This is the outer skin of a wooden fountain pen's barrel, the part that the hand rests on and the buyer looks at.

- It is glued over a brass tube, 10.32 mm outside and 58 mm long, and ends level with it. Positions run from the front end.
- At 0 mm a trim ring 12.8 mm across lies against it; at 58 mm, one of 12.3 mm that should meet it without a step.
- The cap's mouth, 13.2 mm inside, comes level with either end. The skin must not stop it there.
- Nowhere may it exceed 17 mm across.
- The tube carries all fittings; the skin sees only the hand, sweat and dry heated air.
- 200 a year.

The tube takes the forces, so the skin can be thin and chosen for looks: acacia, with the grain along the axis. A 10.5 mm bore leaves 0.09 mm a side for glue.

The profile is one arc through 12.9 mm in front, 13.8 mm in the middle and 12.3 mm behind. The front stays 0.15 mm a side inside the cap's mouth, and the rear runs flush into its ring. The swell gives the hand a fuller shape and 1.65 mm of wood where it is held. The thinnest wall is 0.9 mm, at the rear.

Wood this thin would not survive turning on its own. The blank is drilled thick, the tube is glued in, and the two are turned together, trimmed to 58 mm, sanded and sealed.

CAD program (OpenSCAD, mm):

```openscad
// Barrel shell.

$fn = 96;

BARREL_L = 58;
BARREL_FRONT_D = 12.9;
BARREL_MID_D = 13.8;
BARREL_REAR_D = 12.3;
BARREL_BORE = 10.5;

ARC_STEPS = 32;

// Centre of the circle through three points
function arc_centre(a, b, c) =
    let (d = 2 * (a.x * (b.y - c.y) + b.x * (c.y - a.y) + c.x * (a.y - b.y)))
    [
        ((a * a) * (b.y - c.y) + (b * b) * (c.y - a.y) + (c * c) * (a.y - b.y)) / d,
        ((a * a) * (c.x - b.x) + (b * b) * (a.x - c.x) + (c * c) * (b.x - a.x)) / d
    ];

module barrel_profile() {
    front = [BARREL_FRONT_D / 2, 0];
    mid = [BARREL_MID_D / 2, BARREL_L / 2];
    rear = [BARREL_REAR_D / 2, BARREL_L];
    centre = arc_centre(front, mid, rear);
    arc_r = norm(front - centre);

    polygon(concat(
        [for (i = [0 : ARC_STEPS])
            let (z = BARREL_L * i / ARC_STEPS)
            [centre.x + sqrt(pow(arc_r, 2) - pow(z - centre.y, 2)), z]],
        [[BARREL_BORE / 2, BARREL_L], [BARREL_BORE / 2, 0]]
    ));
}

rotate_extrude() barrel_profile();
```
